- Limits the water that runs back along the shaft between the stages of an upright four-stage pump.
- It surrounds an impeller hub of 18.8 mm diameter, turning at 3,500 rpm.
- Datum: a flat, fixed land below it, 28 mm outside with a 21 mm hole. Seven millimetres above the land, the next hub begins, 20 mm in diameter.
- Each stage adds about 1.3 bar, which presses down toward the land.
- The hub may run out of centre with the land by a few tenths of a millimetre.
- Tap water, deionised water or 15% glycol, 5 to 40 °C; no other lubricant.
- Some leakage is acceptable; seizing is not.
- 8,000 a year.

Because hub and land are not truly concentric, a fixed bush would need a wide gap. I let the ring float instead: it centres itself on the hub, and the stage's pressure holds it down on the land.

PTFE runs on steel with only water between them and stands all three liquids. The ring is turned from rod in one chucking, so bore and face come out square to each other.

The 19 mm bore leaves 0.2 mm of play on the hub at 25 °C. PTFE shrinks by about 0.6% from there to 5 °C, much of it near 20 °C, where its crystals change; that takes 0.11 mm off the bore and leaves about 0.09 mm of play. The ring still runs free, but the bore must measure no less than 19.0 mm at 25 °C. At 1.3 bar I estimate about 2.5 L/min of leakage, to be tested. The 26 mm outside overlaps the land by 2.5 mm all round its hole. A height of 6 mm leaves 1 mm free below the next hub, so the ring is never pinched. That hub, at 20 mm, is larger than the bore and keeps the ring from climbing out.

The part in build123d (millimetres):

```python
"""Interstage ring. Centres itself on the impeller's hub, and the stage's pressure holds it on the fixed land below, at z = 0; the next hub keeps it captive. It lets an estimated 2.5 l/min run back."""

from build123d import *

STAGE_RING = (26, 19, 6)
CUT = Mode.SUBTRACT


def rounds(places, d, span, mode=Mode.ADD):
    """A cylinder at each place, between two values along its axis."""
    with Locations(*places), Locations((0, 0, sum(span) / 2)):
        Cylinder(d / 2, abs(span[1] - span[0]), mode=mode)


ORIGIN = [Location()]


def ring(outer, bore, length):
    with BuildPart() as part:
        rounds(ORIGIN, outer, (0, length))
        rounds(ORIGIN, bore, (0, length), CUT)
    return part.part


result = ring(*STAGE_RING)
```
